Design the sliding member of a steering wheel lock. It draws out of a housing to spread two hooks inside the wheel, and must lock against being pushed back, in steps of 8 mm or less, whichever way its hook is swivelled.

Datum: x = 0 at the housing's nose, lock closed, +x inward.

- **Guide:** 15.5 mm bore, x = 0 to 80.
- **Pawl:** hardened, sprung, with 3 mm of travel. Its square face stands at x = 66 and faces outward; behind it are a 1.2 mm land and a 30° bevel.
- **Hook:** welded on at x = −60, with a saddle for 14 mm.
- **End stop:** an M6 screw with a shank 7 mm long, in the inner end. Its head must reach x = 80 after 192 mm of draw.

The rim loads the hook with 2 kN inward, 53 mm below the axis. The outer part is handled with damp hands. 100,000 a year.

Locking at any swivel angle calls for teeth that run all round, and those can be turned. The stock is 15 mm bar, which leaves 0.5 mm of play in the guide. It is necked to 14 mm where the hook goes on.

There are 34 grooves at 6 mm pitch, enough to lock up to the full 192 mm. Each has a square shoulder that meets the pawl's square face, and a 30° cone that lifts the pawl on the way out. They are 1.5 mm deep, half the pawl's travel.

At the 12 mm root the load gives 106 N·m, or 625 MPa, plus 18 MPa direct. Tooth and pawl also press on only a few square millimetres. Both point to case-hardening steel, 16MnCr5, hardened after the hook is welded on, then chromed against damp hands. The roots have 0.7 mm radii to ease the notch.

The inner end is at x = 272, so the stop lands at 80. Its thread is tapped 8.6 mm deep and kept soft.

CAD program (CadQuery, mm):

```python
"""Rod."""

import cadquery as cq

tube_from = 80
rod_d = 14
rod_from = -69
crest_d, neck_to, neck_cone = 15, 2, 2  # the rod thickens just inside the housing's nose, and carries its teeth on the full bar
pitch, tooth_depth, crest, cone_l, root_fillet, teeth = 6, 1.5, 1.5, 2.6, 0.7, 34  # cones of 30 degrees
pull = 192
thread_d = 6
thread_pitch = 1
tapped_l = 8.6
drilled_l = 10.5
lock_x = 69
nose_x = -3
root_r = crest_d / 2 - tooth_depth
first_shoulder = lock_x + nose_x - pitch - 0.1
rod_to = tube_from + pull


def make_rod():
    neck, r, major, minor = rod_d / 2, crest_d / 2, thread_d / 2, (thread_d - thread_pitch) / 2
    rod = (
        cq.Workplane("XZ")
        .polyline([(rod_from, 0), (rod_from, neck - 1), (rod_from + 1, neck), (neck_to, neck), (neck_to + neck_cone, r),
                   (rod_to - 0.5, r), (rod_to, r - 0.5), (rod_to, major + 0.2), (rod_to - 0.35, major),
                   (rod_to - tapped_l, major), (rod_to - tapped_l, minor), (rod_to - drilled_l, minor), (rod_to - drilled_l, 0)])
        .close()
        .revolve(360, (0, 0, 0), (1, 0, 0))
    )
    profile = (
        cq.Sketch()
        .polygon([(0, r), (0, root_r), (pitch - crest - cone_l, root_r), (pitch - crest, r), (0, r)])
        .vertices("<Y")
        .fillet(root_fillet)
    )
    gap = cq.Workplane("XZ").placeSketch(profile).revolve(360, (0, 0, 0), (1, 0, 0))
    for k in range(teeth):
        rod = rod.cut(gap.translate((first_shoulder + k * pitch, 0, 0)))
    return rod


result = make_rod()
```
